Close the drive end of a 40 mm brushed motor, hold its front bearing, and centre the motor on a spindle housing. Heights start at the housing's top face.

- Housing: a 24 mm recess, 1.7 mm deep. Two M3 screws come up at radius 16, at 0 and 180 degrees, reaching 6 mm.
- Motor tube: bore 37 mm, with an inner shoulder at 10 mm that narrows it to 34.4 mm. The tube's own end must stay clear of the housing.
- Two M3 tie screws come down at radius 15, at 50 and 230 degrees, to 3.4 mm. They clamp the tube.
- Bearing: 13 mm outside, from 5.8 to 9.8 mm, on a 0.8 mm wave washer, 12.6 mm outside and 10 mm inside, pressing with 15 N.
- A 16 mm coupling turns just below, ending at -0.5 mm. The shaft is 5 mm, the inner ring 7.6 mm.

Make 1,000 a year.

Shaft alignment depends on three diameters here: the pilot, the rim in the tube and the bearing seat. Rim and seat are turned in one chucking; the pilot follows in soft jaws that grip the rim.

The disc is 10 mm high, so its top face meets the tube's inner shoulder and the tie screws pull the tube tight against it. The rim is 36.98 mm and the pilot 23.98 mm, which gives 0.02 mm in each fit.

The 13 mm seat is 5 mm deep, for washer and bearing with 0.2 mm to spare. A 9.5 mm hole below it clears the inner ring and still supports the washer. An 18 mm recess in the pilot makes room for the coupling.

All four M3 holes are tapped right through, which is simple to drill and clean. I use 6061 aluminium, left bare: it turns quickly and the loads are light.

The part in build123d (millimetres):

```python
"""Front shield."""

import math
from build123d import *

EDGE = 0.3  # broken edges and lead-ins
FIT = 0.02  # comes off the pilot and the rim, so that they slip in
B695 = (5, 13, 4)
COUPLING_BORE, MOTOR_PILOT, MOTOR_PILOT_L, MOTOR_PCD = 18, 24, 1.5, 32
TUBE_SEAT_D = 37
SHIELD_H = 10
SHIELD_HOLE = 9.5
SHIELD_RECESS = 0.5
SHIELD_SEAT_Z = 5
TIE_PCD = 30
TIE_ANGLE = 50


def half_section(*points):
    """The section of a turned piece, from (diameter, z) corners."""
    with BuildSketch(Plane.XZ) as section:
        with BuildLine():
            Polyline(*[(d / 2, z) for d, z in points], close=True)
        make_face()
    return section.sketch


def polar(radius, angle):
    return radius * math.cos(math.radians(angle)), radius * math.sin(math.radians(angle))


def bolt_circle(diameter, count, start=0):
    return [polar(diameter / 2, start + 360 * k / count) for k in range(count)]


def broken(d, z0, z1, low=EDGE, high=EDGE):
    """An outside diameter from z0 up to z1, with its ends chamfered."""
    return [*([(d - 2 * low, z0)] if low else []), (d, z0 + low), (d, z1 - high), *([(d - 2 * high, z1)] if high else [])]


def bored(d, z0, z1, low=EDGE, high=EDGE):
    """A bore from z0 up to z1, with lead-ins at its ends."""
    return [*([(d + 2 * low, z0)] if low else []), (d, z0 + low), (d, z1 - high), *([(d + 2 * high, z1)] if high else [])]


MOTOR_HOLES, TIE_HOLES = bolt_circle(MOTOR_PCD, 2), bolt_circle(TIE_PCD, 2, TIE_ANGLE)
SHIELD_OUTSIDE = broken(MOTOR_PILOT - FIT, -MOTOR_PILOT_L, 0, high=0) + broken(TUBE_SEAT_D - FIT, 0, SHIELD_H)
SHIELD_INSIDE = (bored(COUPLING_BORE, -MOTOR_PILOT_L, SHIELD_RECESS, high=0) + bored(SHIELD_HOLE, SHIELD_RECESS, SHIELD_SEAT_Z, 0, 0) + bored(B695[1], SHIELD_SEAT_Z, SHIELD_H, low=0))

with BuildPart() as shield:
    revolve(half_section(*SHIELD_OUTSIDE, *reversed(SHIELD_INSIDE)))
    with Locations(*MOTOR_HOLES, *TIE_HOLES):
        Hole(3 / 2)

result = shield.part
```
